Please design the removable top of a wooden electronics case. An aluminium rail with a sound mechanism stands on it, on two feet. Datum: middle of the lid, x along the case.

The opening is 372 x 76 mm with a seat 3 mm deep, and the lid should end flush. M3 threads wait in the case's corners at x = ±178, y = ±27. The feet cover 20 x 70 mm at x = -105 and 163, each with M3 screws at y = ±23. The rail ties them together, and the room varies by 15 K. In the middle of each foot a passage of 16 x 10.5 mm takes a motor lead and the key for a rail screw. The left foot has a second one, 11 x 7 mm at y = 14.5, for a small plug. If someone lifts the machine by its rail, the case hangs from the lid with about 8 N. It is seen from above. 12 a year.

A flat, visible part with many openings suits laser-cut sheet: there is no tooling and the edges come out clean. Black acrylic, 3 mm thick, fills the seat and hides the electronics. The outline of 371 x 75 mm leaves 0.5 mm of play on every side.

Acrylic grows about 47 millionths per kelvin more than aluminium. Over the 268 mm between the feet, 15 K makes 0.19 mm. So all M3 holes are 4 mm, which gives each screw 0.5 mm to either side. The corner holes keep 5.5 mm of material to the lid's ends, because acrylic cracks from holes near an edge.

The passages repeat those of the feet, and their corners are rounded so that none starts a crack.

Lifted by the rail, the lid bends between its corner screws: 4 N x 73 mm = 290 N mm at the left foot. The holed section there has 74 mm³, so it sees about 4 MPa.

CAD program (CadQuery, mm):

```python
"""Lid."""

import cadquery as cq

BOX_L = 382
BOX_W = 90
SIDE_T = 10
END_T = 8
EDGE_R = 1
LID_T, LID_LEDGE, LID_GAP = 3, 3, 0.5
LID_SCREW_X, LID_SCREW_Y, LID_HOLE = 178, 27, 4
LID_L = BOX_L - 2 * (END_T - LID_LEDGE + LID_GAP)
LID_W = BOX_W - 2 * (SIDE_T - LID_LEDGE + LID_GAP)
FOOT_X = (-105, 163)
FOOT_SCREW_Y = 23
WAY_L, WAY_W = 16, 10.5  # way for the motor lead and the hexagon key, through foot and lid
HOME_WAY, HOME_WAY_Y = (11, 7, 1.5), 14.5  # way for the home switch's lead; it passes a 3-way JST XH plug, 9.8 x 5.7
SIDES = (-1, 1)


def corners(x, y):
    return [(i * x, j * y) for i in SIDES for j in SIDES]


def rounded_plate(length, width, radius):
    return (
        cq.Workplane("XY")
        .box(length, width, LID_T, centered=(True, True, False))
        .edges("|Z")
        .fillet(radius)
    )


lid = (
    rounded_plate(LID_L, LID_W, EDGE_R)
    .faces(">Z")
    .workplane(origin=(0, 0, LID_T))
    .pushPoints(corners(LID_SCREW_X, LID_SCREW_Y))
    .hole(LID_HOLE)
    .pushPoints([(x, 0) for x in FOOT_X])
    .slot2D(WAY_L, WAY_W)
    .cutThruAll()
    .pushPoints([(x, j * FOOT_SCREW_Y) for x in FOOT_X for j in SIDES])
    .hole(LID_HOLE)  # wide round M3: acrylic grows more than the rail
    .cut(rounded_plate(*HOME_WAY).translate((FOOT_X[0], HOME_WAY_Y, 0)))
)

result = lid
```
